- Guides one carbon brush against a spinning commutator and brings it current.
- Distances run outward from the shaft axis along the brush's centre line; "down" is toward the motor's core.
- Commutator: 28 mm across.
- Carbon: 8 × 9 mm (9 upright), 28 long, its long edges bevelled 0.4, to slide freely through 16 mm of wear. New, its back stands at 41.4.
- Behind it a coil spring, 7.7 mm outside, needs a seat at 54 and pushes with 3.6 N.
- The carbon's copper tail, 1.2 mm thick, runs through the spring and is soldered outside the seat.
- Supply: a 2.8 × 0.5 mm push-on receptacle comes from below; the tab's tip should lie 15.1 mm below the centre line.
- A nylon holder grips the outside.
- 6 A, carbon dust, heat. Two in each motor, 600,000 a year.

Brass conducts, and carbon slides well in it, so guide, spring seat and plug tab become one folded piece of 0.5 mm strip from a progressive die. That saves a joint in the current's path.

The tube is 8.25 by 9.25 mm inside, a quarter millimetre over the carbon each way. It starts at 16, 2 mm clear of the commutator, and its sides end at 52.5. After 16 mm of wear the carbon's back stands at 25.4, so 9.4 mm of it is still guided. The folded edges meet underneath with a 0.3 mm seam, which needs no joining because the holder's walls stop the tube from spreading far.

The top runs on past the sides and bends down to make the end flap, whose inner face at 54 seats the spring. A 1.4 mm hole in it passes the tail. Below the tube the flap narrows to the standard tab, 6.5 mm long, with its detent hole.

CAD program (CadQuery, mm):

```python
"""Brush guide. A tube with its seam underneath. The end flap seats the spring, takes the brush's tail in its hole, and runs on down as the tab.

x runs outward from the shaft axis. z runs up from the motor's inlet face, 126.1 mm below the brush's centre line.
"""

import cadquery as cq

BRASS, TAB_W, TAB_L, TAB_HOLE, TAB_HOLE_AT, TAB_BEVEL = 0.5, 2.8, 6.5, 1.2, 1.6, 0.6  # push-on tab 2.8 x 0.5 with its detent hole, DIN 46244
BRUSH_Z = 121.5
BRUSH_T = 8
BRUSH_W = 9
BRUSH_PLAY = 0.25
GUIDE_FROM, GUIDE_END, GUIDE_SIDE_END, GUIDE_SEAM, TAIL_HOLE = 16, 54, 52.5, 0.3, 1.4
GUIDE_Y = (BRUSH_T + BRUSH_PLAY) / 2 + BRASS
GUIDE_Z, GUIDE_TOP = BRUSH_Z - BRASS, BRUSH_Z + BRUSH_W + BRUSH_PLAY + BRASS
BRUSH_MID = (GUIDE_Z + GUIDE_TOP) / 2
BRUSH_TAB_Z = 111


def push_on_tab(shoulder):
    """A push-on tab from its shoulder down to its bevelled tip."""
    return (
        cq.Workplane("YZ", origin=(GUIDE_END, 0, shoulder))
        .moveTo(0, -TAB_L / 2)
        .rect(TAB_W, TAB_L)
        .moveTo(0, TAB_HOLE_AT - TAB_L)
        .circle(TAB_HOLE / 2)
        .extrude(BRASS)
        .edges("|X")
        .edges("<Z")
        .chamfer(TAB_BEVEL)
    )


shoulder = BRUSH_TAB_Z + TAB_L
length = GUIDE_SIDE_END - GUIDE_FROM
section = cq.Workplane("YZ", origin=(GUIDE_FROM, 0, BRUSH_MID))

bore = section.rect(BRUSH_T + BRUSH_PLAY, BRUSH_W + BRUSH_PLAY).extrude(length).edges("|X").fillet(BRASS)
seam = section.center(0, -BRUSH_W / 2).rect(GUIDE_SEAM, BRUSH_W).extrude(length)
tube = (
    section.rect(2 * GUIDE_Y, GUIDE_TOP - GUIDE_Z)
    .extrude(length)
    .edges("|X")
    .fillet(2 * BRASS)
    .cut(bore)
    .cut(seam)
)

flap = (
    cq.Workplane("XZ")
    .moveTo(GUIDE_SIDE_END, GUIDE_TOP - BRASS)
    .lineTo(GUIDE_END - BRASS, GUIDE_TOP - BRASS)
    .tangentArcPoint((BRASS, -BRASS))
    .lineTo(GUIDE_END, shoulder)
    .lineTo(GUIDE_END + BRASS, shoulder)
    .lineTo(GUIDE_END + BRASS, GUIDE_TOP - 2 * BRASS)
    .tangentArcPoint((-2 * BRASS, 2 * BRASS))
    .lineTo(GUIDE_SIDE_END, GUIDE_TOP)
    .close()
    .extrude(GUIDE_Y - 2 * BRASS, both=True)
)

tail_hole = (
    cq.Workplane("YZ", origin=(GUIDE_END, 0, BRUSH_MID))
    .circle(TAIL_HOLE / 2)
    .extrude(2 * BRASS, both=True)
)

result = tube.union(flap).union(push_on_tab(shoulder)).cut(tail_hole)
```
